Where our conveyor's returning belt comes down the incline, it runs in under a roller at the bend. A finger inside the belt loop could be drawn in between the two. Design a fixed guard that fills this wedge and leaves no gap over about 4 mm to roller or belt, without touching either.

It mounts on the downhill face of a cross member, which has M5 threads at mid-height, 160 mm to each side of the machine's centre. From that line of threads, measured square to the face and parallel to it:

- the roller, 50 mm in diameter, has its axis 61.3 mm downhill and 3 mm down
- the belt's inner face passes 31.2 mm down at the member, and rises 3° toward the roller.

The belt is 500 mm wide and the frame plates are 520 mm apart. The guard carries no working load. It sits in dry paper dust, and must need a tool to remove. Quantity: 150 a year.

An angle with one fold reaches into the wedge. Its web is screwed to the cross member, and its flange runs 43 mm toward the roller, just above the returning belt.

The flange's outer face lies 27 mm below the screws. That leaves 4.2 mm to the belt at the member and 2 mm at the tip, as the belt rises toward the roller. The tip ends 4.2 mm from the roller. A longer flange would come closer to both moving surfaces; a shorter one would open the gap to the roller.

The guard is 512 mm long, which covers the belt's whole width and leaves 4 mm to each frame plate. A length of 490 mm would leave 5 mm of belt uncovered at each edge and 15 mm to each plate. That is too much: a finger fits into those 15 mm, and there reaches the belt's edge where it runs in under the roller. The web goes on 10 mm past the screws, so the two 5.5 mm holes have metal all round.

With no working load, 1.2 mm stainless 304 is enough. It is laser-cut, folded and polished. Two M5 socket screws make it a fixed guard.

The part in build123d (millimetres):

```python
"""Knee guard. Fills the nip where the returning belt runs onto the knee roller.

Drawn upside down: z = 0 is the flange's outer face, which lies lowest on the machine.
The web's back, at y = 0, bears on the cross member, and -y points downhill.
"""

from math import cos, radians, sin, tan
from build123d import *

CLEAR = {3: 3.4, 4: 4.5, 5: 5.5, 6: 6.6, 8: 9}
SHEET = 1.5  # walls, side covers and tail guards; every inside bend radius is one thickness
LIGHT_SHEET = 1.2  # beds, and the two nip guards of the incline
GUARD_EDGE, GUARD_SCREW_Y = 10, (-160, 160)  # nip guards
KNEE_GUARD, KNEE_GUARD_L = (43, 27), 512  # reach, and height from the screws; the length leaves 4 to each frame plate


def setback(angle, t=SHEET, r=SHEET):
    """From the outside corner of a fold to where its radius starts."""
    return (r + t) * tan(radians(angle / 2))


def wall_face(y, z, heading):
    """The outside face of a flange that runs along x and starts at the corner y, z."""
    return Plane((0, y, z), (1, 0, 0), (0, -sin(radians(heading)), cos(radians(heading))))


def flange(face, outline, t=SHEET):
    with BuildSketch(face) as blank:
        Polygon(*outline, align=None)
    extrude(blank.sketch, t, dir=face.z_dir)


def fold(face, at, ends, angle, t=SHEET, r=SHEET):
    """The bend that carries on from a flange's edge."""
    edge = Plane(face.from_local_coords((sum(ends) / 2, at, t / 2)), face.x_dir, face.y_dir)
    with BuildSketch(edge) as section:
        Rectangle(ends[1] - ends[0], t)
    revolve(section.sketch, Axis(face.from_local_coords((0, at, r + t)), face.x_dir), angle)


def drill(face, points, d, depth=SHEET):
    """Holes from a plane along its normal, or against it if the depth is negative."""
    with BuildSketch(face) as holes:
        with Locations(*points):
            Circle(d / 2)
    extrude(holes.sketch, depth, dir=face.z_dir, mode=Mode.SUBTRACT)


def folded_angle(length, width, height, t, holes=()):
    """An angle along x, with its outside corner on that axis: the top runs toward -y, and the web hangs down."""
    back, half = setback(90, t, t), length / 2
    top, web = wall_face(0, 0, 180), wall_face(0, 0, 90)
    flange(web, [(-half, -height), (half, -height), (half, -back), (-half, -back)], t)
    fold(web, -back, (-half, half), 90, t, t)
    flange(top, [(-half, back), (half, back), (half, width), (-half, width)], t)
    if holes:
        drill(web, holes, CLEAR[5], t)


reach, height = KNEE_GUARD
with BuildPart() as guard:
    folded_angle(KNEE_GUARD_L, reach, height + GUARD_EDGE, LIGHT_SHEET, [(y, -height) for y in GUARD_SCREW_Y])

result = guard.part
```
